In a vacuum glass lifter, a spindle carries the turning pad frame, and a tilting head carries the spindle. This is the plate between them. Datum: the spindle's axis, with the sheet upright.

- Spindle: flange 130 mm across on the plate's front, with a pilot 49.9 mm in diameter and 6 mm long. Six M12 threads on a 100 mm circle, screwed from behind.
- Tilt axis: level, 275 mm below and 65 mm behind the plate's front.
- Behind the plate stand two cheeks, 15 mm thick, inner faces 166 mm apart, and two crank lugs, 15 mm thick, inner faces 36 mm apart, starting 85 mm below the datum. All run down to the tilt axis.
- A latch post, 60 mm wide, starts 94 mm above the datum.
- The boom's plates leave 240 mm of width.

The 1000 kg sheet hangs 185 mm ahead of the plate. One per machine, 100 a year.

The sheet's weight at 185 mm, with the frame's own, bends the plate by about 2 kN·m. At the weakest section, through the pilot hole and two screw holes, 20 mm plate alone would see a little over 200 MPa. S355 stands that, and the cheeks welded along the back carry much of it.

So it is a flat laser-cut plate, 216 × 369 mm. The width covers the cheeks' outer faces, 196 mm apart, with a 10 mm ledge each side for the weld, and leaves 12 mm to each boom plate. The top edge lies 94 mm above the spindle, where the latch post butts on. The lower edge ends level with the tilt axis, so the lugs are joined along their length.

A 50.2 mm hole centres the spindle by its pilot. Six 13.5 mm clearance holes let it be unbolted from behind. The corners have 6 mm radii.

The part in CadQuery (millimetres):

```python
"""Head plate. The origin lies on the spindle's axis at the plate's front; y points down, z to the back."""

import cadquery as cq

CLEAR = {3: 3.4, 4: 4.5, 5: 5.5, 6: 6.6, 8: 9, 10: 11, 12: 13.5, 16: 17.5}
HEAD_PIVOT = (275, 250)
HEAD_T = 20
HEAD_X = 108
HEAD_TOP = -94
SPINDLE_BOLTS = 50
SPINDLE_PILOT = 50

plate = (
    cq.Workplane("XY", origin=(0, HEAD_TOP, 0))
    .box(2 * HEAD_X, HEAD_PIVOT[0] - HEAD_TOP, HEAD_T, centered=(True, False, False))
    .edges("|Z")
    .fillet(6)
    .faces(">Z")
    .workplane(origin=(0, 0, 0))
    .hole(SPINDLE_PILOT + 0.2)
    .polarArray(SPINDLE_BOLTS, 0, 360, 6)
    .hole(CLEAR[12])
)

result = plate
```
